- Housing of a vacuum gauge's electronics; it joins a front and a rear end plate and carries the rear one.
- Datum: the long axis. The plates bear on both ends, 77.8 mm apart.
- Each plate is held by four 6-32 screws at ±27.9 mm in both directions, reaching up to 7.4 mm into the case.
- Three circuit boards, 59 mm square with corners cut 9 mm at 45°, slide in from one end.
- The front plate has an index notch at top centre; the case needs a matching mark.
- Room across: 80 x 80 mm.
- Load: 216 N sideways at mid-length, from a knock, held at the front screws.
- Up to 12 W to shed in a 40 °C room. It must ground both plates.
- The complete product has a 500 g limit.
- 3,000 a year.

The section is the same from end to end, so I extrude it in 6063-T6 and saw it to length. Wall, cooling ribs and screw ports then come from one die, and only facing, tapping and the index notch are left to machine.

The inside is 62.4 mm square, which leaves 1.7 mm round the boards. The wall is an even 1.8 mm. Six ribs on each side, 5.6 wide and 2.5 high, add about a quarter to the plain outside surface and bring the width to 71 mm.

The four screw ports sit in the corners and are open to the inside through a 1.4 mm slit, so the die needs no separate core for each. They clear the boards' cut corners by about 0.6 mm. Threads run 10 mm deep from each end, past the 7.4 mm that the screws need.

The outside is powder coated with the ends masked, so that bare metal meets the plates.

The model, in FreeCAD:

```python
"""Case."""

from math import sqrt

import FreeCAD as App
import Part
from FreeCAD import Vector

CASE_L, CASE_H, CASE_W, CASE_R = 77.8, 66, 71, 9.5
RIBS, RIB_W, RIB_PITCH, DIE_R = 6, 5.6, 8.3, 0.4
WALL = 1.8
PORT_PITCH = 55.8
PORT_D, PORT_BOSS, BOSS_SHIFT, PORT_SLIT = 2.7, 6.6, 0.4, 1.4  # open screw ports
PORT_THREAD = 3.5
PORT_DEPTH = 10
NOTCH_W, NOTCH_L = 1.6, 1.2  # index notch in the case

ORIGIN, Z = Vector(0, 0, 0), Vector(0, 0, 1)


def square(pitch):
    return [(i * pitch / 2, j * pitch / 2) for i, j in ((1, 1), (-1, 1), (-1, -1), (1, -1))]


PORTS = square(PORT_PITCH)


def line(a, b):
    return Part.LineSegment(a, b).toShape()


def arc(centre, a, b):
    """The shorter arc from a to b."""
    middle = (a - centre) + (b - centre)
    middle.normalize()
    return Part.Arc(a, centre + middle * (a - centre).Length, b).toShape()


def toward(centre, point, radius):
    """The point of a circle that lies toward another point."""
    direction = point - centre
    direction.normalize()
    return centre + direction * radius


def case_outside():
    body = Part.makeBox(CASE_H, CASE_H, CASE_L, Vector(-CASE_H / 2, -CASE_H / 2, 0))
    body = body.makeFillet(CASE_R, [e for e in body.Edges if e.BoundBox.ZLength > CASE_L / 2])
    ribs = [
        Part.makeBox(CASE_W, RIB_W, CASE_L,
                     Vector(-CASE_W / 2, (i - (RIBS - 1) / 2) * RIB_PITCH - RIB_W / 2, 0))
        for i in range(RIBS)
    ]
    body = body.multiFuse(ribs).removeSplitter()
    # rib corners and rib roots
    edges = [e for e in body.Edges
             if e.BoundBox.ZLength > CASE_L / 2 and abs(e.CenterOfMass.x) > CASE_H / 2 - 0.01]
    return body.makeFillet(DIE_R, edges)


def case_inside():
    """The cavity with its four screw ports, each drawn on the x axis and turned into its corner."""
    cavity_r, boss_r, port_r = CASE_R - WALL, PORT_BOSS / 2, PORT_D / 2
    corner = Vector((CASE_H / 2 - CASE_R) * sqrt(2), 0, 0)
    port = Vector(PORT_PITCH / sqrt(2), 0, 0)
    boss = port - Vector(BOSS_SHIFT, 0, 0)

    # fillet centres: boss root, slit mouth, slit to port
    d = boss.x - corner.x
    a, b = cavity_r - DIE_R, boss_r + DIE_R
    root_x = (d**2 + a**2 - b**2) / (2 * d)
    root_y = sqrt(a**2 - root_x**2)
    slit_y = PORT_SLIT / 2
    lip_y = slit_y + DIE_R
    mouth_x = boss.x - sqrt((boss_r - DIE_R)**2 - lip_y**2)
    throat_x = port.x - sqrt((port_r + DIE_R)**2 - lip_y**2)

    edges = []
    port_ends = []
    for side in (1, -1):
        root = Vector(corner.x + root_x, side * root_y, 0)
        mouth = Vector(mouth_x, side * lip_y, 0)
        throat = Vector(throat_x, side * lip_y, 0)
        start = corner + Vector(1, side, 0) * (cavity_r / sqrt(2))
        p1 = toward(corner, root, cavity_r)
        p2 = toward(boss, root, boss_r)
        p3 = toward(boss, mouth, boss_r)
        p4 = Vector(mouth_x, side * slit_y, 0)
        p5 = Vector(throat_x, side * slit_y, 0)
        p6 = toward(port, throat, port_r)
        edges += [
            arc(corner, start, p1),
            arc(root, p1, p2),
            arc(boss, p2, p3),
            arc(mouth, p3, p4),
            line(p4, p5),
            arc(throat, p5, p6),
        ]
        port_ends.append(p6)
        if side == 1:
            edges.append(line(start, Vector(start.y, start.x, 0)))  # flat wall to the next corner
    edges.append(Part.Arc(port_ends[0], port + Vector(port_r, 0, 0), port_ends[1]).toShape())

    outline = [e.rotated(ORIGIN, Z, angle) for angle in (45, 135, 225, 315) for e in edges]
    wire = Part.Wire(Part.sortEdges(outline)[0])
    return Part.Face(wire).extrude(Vector(0, 0, CASE_L))


case = case_outside().cut(case_inside())
for z in (0, CASE_L):
    for x, y in PORTS:
        case = case.cut(Part.makeCylinder(PORT_THREAD / 2, 2 * PORT_DEPTH, Vector(x, y, z - PORT_DEPTH)))
case = case.cut(Part.makeBox(NOTCH_W, 4 * WALL, NOTCH_L,
                             Vector(-NOTCH_W / 2, CASE_H / 2 - 2 * WALL, CASE_L - NOTCH_L)))

result = case.removeSplitter()
Part.show(result)
```
